Two cross ties hold the I-rails of a forklift's innermost mast stage together, one level with the rails' tops and one 940 mm lower. Count from the rails' rear faces and the mast's middle: the flanges lie 191 to 261 mm out, and the fork carriage's rollers twist each rail with up to 0.3 kNm. Between the rails, lift sheaves pass that reach 39 mm back, over 120 mm to each side. The next stage's pulleys pass from 36 mm back on, 168 to 250 mm out, and their pins and hangers from 69 mm back on, down to 152 mm out. Its cross tie slides by 108 mm back. Its head plate passes too: the plate's edge runs from 24 mm back and 236 mm out, by way of 36 and 169, then 67 and 155, to 104 and 125, and from there straight across. The chains stand out 4 mm beyond all these sheaves and pulleys. The upper tie carries two stop plates, screwed down with M10 at 13 mm back, 142 and 178 mm out. Yearly need: 200.

The tie has to wind between moving sheaves and pulleys and still be stiff. A thick plate, flame-cut to that outline, does both in one piece; S355 welds to the rails.

Its ends lie on the rear flanges, out to 230 mm. The middle stands 51 mm back, 12 mm clear of most sheaves, 8 mm clear of the chains and about 4 mm clear of the outermost sheave's edge, and ends 99 mm back, 5 mm before the next stage's head plate and 9 mm before its tie. That leaves a beam 48 mm deep. Behind, the outline slopes away at both ends for the pulleys and their pins, and keeps just over 4 mm from the head plate.

I take 60 mm of height. A rail's twist of 0.3 kNm then bends the middle with 300,000 / (60 x 48² / 6) = 13 MPa. Where the ends leave the flanges, the tie is only 25 mm deep and bears 300,000 / (60 x 25² / 6) = 48 MPa, still little for S355. The height stiffens the mast against swaying sideways. It also has room for four M10 threads, 24 deep, for the stops. Both ties are cut alike, so the lower one's threads stay empty.

The model, in build123d:

```python
"""Inner tie. The upper one carries the top stops.

X points back, and the rails' rear faces lie at X = 21; Z = 0 is the tie's mid-height."""

from build123d import *

NECK = 22
RAIL_GAP = 89
FLANGE = (20, 70)
RAIL_D = RAIL_GAP + 2 * FLANGE[0]
STAGE_STEP = 24
OUTER_X = 4.5
MIDDLE_X = OUTER_X - STAGE_STEP
INNER_X = MIDDLE_X - STAGE_STEP
INNER_TIE_T = 60
TOP_STOP_AT = (15, 160)
TOP_STOP_SCREWS = [(19, -18), (19, 18)]
PITCH = {3: 0.5, 4: 0.7, 5: 0.8, 6: 1, 8: 1.25, 10: 1.5, 12: 1.75, 16: 2, 20: 2.5, NECK: 1.5, 24: 3}
SIDES = (-1, 1)
Z = Vector(0, 0, 1)
CUT = Mode.SUBTRACT


def mirrored(half):
    """An outline from its half at +Y."""
    return half + [(p[0], -p[1], *p[2:]) for p in reversed(half) if p[1]]


def profile(points, plane=Plane.XY):
    """A polygon; a third number rounds that corner."""
    with BuildSketch(plane) as sketch:
        Polygon(*[p[:2] for p in points], align=None)
        for p in points:
            if len(p) > 2 and p[2]:
                fillet(sketch.vertices().sort_by_distance((p[0], p[1], 0))[0], p[2])
    return sketch.sketch


def tapped(d, start, way, depth, pitch=None):
    """A blind thread, with the core hole and the drill's point below it."""
    pitch = pitch or PITCH[d]
    core, end = (d - pitch) / 2, depth + 2 * pitch
    revolve(profile([(0, 0), (d / 2, 0), (d / 2, depth), (core, depth), (core, end), (0, end + 0.6 * core)], facing(start, way)), Axis(start, way), mode=CUT)


def facing(start, way):
    """A plane through an axis: X is the radius, Y runs along it."""
    radial = Plane(start, z_dir=way).x_dir
    return Plane(start, x_dir=radial, z_dir=radial.cross(Vector(way)))


def plate(outline, t, holes=(), windows=()):
    """A flat piece about its middle plane. holes: (diameter, places)."""
    with BuildPart() as part:
        extrude(profile(outline) if isinstance(outline, list) else outline, t / 2, both=True)
        for window in windows:
            extrude(profile(window), t, both=True, mode=CUT)
        for d, places in holes:
            with Locations(*places):
                Cylinder(d / 2, 2 * t, mode=CUT)
    return part.part


INNER_BACK = INNER_X + RAIL_D / 2
TIE_EDGE = [(120, 122, 20), (86, 151), (53, 164), (36, 230), (INNER_BACK, 230)]
TOP_STOP_HOLES = [(TOP_STOP_AT[0] + x, s * TOP_STOP_AT[1] + y) for s in SIDES for x, y in TOP_STOP_SCREWS]

with BuildPart() as part:
    add(plate(mirrored(TIE_EDGE + [(INNER_BACK, 125), (62, 125, 8), (72, 105, 15)]), INNER_TIE_T))
    for x, y in TOP_STOP_HOLES:
        tapped(10, (x, y, INNER_TIE_T / 2), -Z, 24)

result = part.part
```
